- Needed: 300 a year, two per truck.
- Job: stiffen the 8 mm wall ahead of a stacker's mast, one on each side.
- The wall is 602 mm high and stands on a floor plate. Both can be welded to.
- From the truck's centre, a mast rail is welded to the wall at 247 to 292 mm, and the chassis side begins at 404.
- With a full load each rail pulls the wall's upper end outward with about 7 kN.
- Free strip for the part: between a lift cylinder, which reaches out to 345, and a cable bush, which begins at 377.
- The cylinder is 50 mm thick, its axis 48 mm from the wall.
- Indoors; coated together with the chassis.

The wall is thin across the direction of the pull, so it needs depth there rather than more thickness everywhere. An upright rib gives that. With a rib 100 mm deep and 8 thick, a 100 mm strip of the wall has a second moment of 1,837,000 mm⁴, against 4,270 for the strip alone: about 430 times as stiff.

The rib is 572 mm high and stands on the floor plate, so it runs up nearly the whole wall. Its depth comes from leading the pull down into the floor: 7 kN at the wall's upper end, 602 mm up, bend its foot with 4.2 kN m. A rib only 26 mm deep would already make the strip 15 times as stiff, but that moment would put about 1,750 MPa on it, and S235 yields at 235. At 100 mm deep the stress is about 177 MPa, and the rib still stands wholly on the floor plate, which reaches 107 mm out from the wall there. Placed at 352 to 360 from the centre, it passes the cylinder by 7 mm and the cable bush by 17.

It is plain S235, laser-cut, because it is only welded to other mild steel and has no fits. Its outer top corner is rounded at 22 mm, so no sharp point is left where the rib stands 27 mm out past the cylinder, and its edges are broken by 0.3 for the coating.

The part in build123d (millimetres):

```python
"""Mast gusset, drawn flat: x runs out from the wall, whose face lies at 440; y is the height above the ground, with the floor plate's top at 88; z is the thickness, from 0 and not from the truck's centre."""

import functools
import math
from build123d import *

EDGE_BREAK = 0.3  # on the outline's edges, on both skins; brushed by hand, as the piece is too large to tumble
WALL_X = 432
WALL_T = 8
BASE_Z = 76
BASE_T = 12
BASE_TOP = BASE_Z + BASE_T
MAST_X = WALL_X + WALL_T
GUSSET_X = 540  # 100 deep, to lead the mast's pull down into the floor plate
GUSSET_Z = 660
GUSSET_T = 8


def outline(points):
    """A face through corners (x, y), or (x, y, radius) where they are rounded."""
    corners, edges = [], []
    for k, point in enumerate(points):
        p, before, after = (Vector(*points[i % len(points)][:2]) for i in (k, k - 1, k + 1))
        if len(point) < 3 or not point[2]:
            corners.append([p])
            continue
        u, v = (before - p).normalized(), (after - p).normalized()
        half = math.radians(u.get_angle(v)) / 2
        reach = point[2] / math.tan(half)
        corners.append([p + u * reach, p + (u + v).normalized() * (point[2] / math.sin(half) - point[2]), p + v * reach])
    for corner, following in zip(corners, corners[1:] + corners[:1]):
        if len(corner) == 3:
            edges.append(Edge.make_three_point_arc(*corner))
        if (corner[-1] - following[0]).length > 1e-6:
            edges.append(Edge.make_line(corner[-1], following[0]))
    face = Face(Wire(edges))
    return face if face.normal_at().Z > 0 else -face


def broken_edges(blank, thickness):
    """A cut plate, flat or bent, with its outline and windows chamfered on both skins."""
    with BuildPart() as plate:
        add(blank)
        flats = plate.faces().filter_by(GeomType.PLANE).filter_by(lambda face: 2 * face.area > thickness * face.outer_wire().length)
        bends = plate.faces().filter_by(GeomType.CYLINDER).filter_by(lambda face: any(edge.length > 2 * thickness for edge in face.edges().filter_by(GeomType.LINE)))
        edges = [edge for face in [*flats, *bends] for edge in face.edges()]
        chamfer([edge for edge in edges if edges.count(edge) == 1 and not edge.is_closed], EDGE_BREAK)
    return plate.part


def mast_gusset_blank():
    with BuildPart() as gusset:
        extrude(outline([(MAST_X, BASE_TOP), (GUSSET_X, BASE_TOP), (GUSSET_X, GUSSET_Z, 22), (MAST_X, GUSSET_Z)]), GUSSET_T)
    return gusset.part


@functools.cache
def make_mast_gusset():
    return broken_edges(mast_gusset_blank(), GUSSET_T)


result = make_mast_gusset()
```
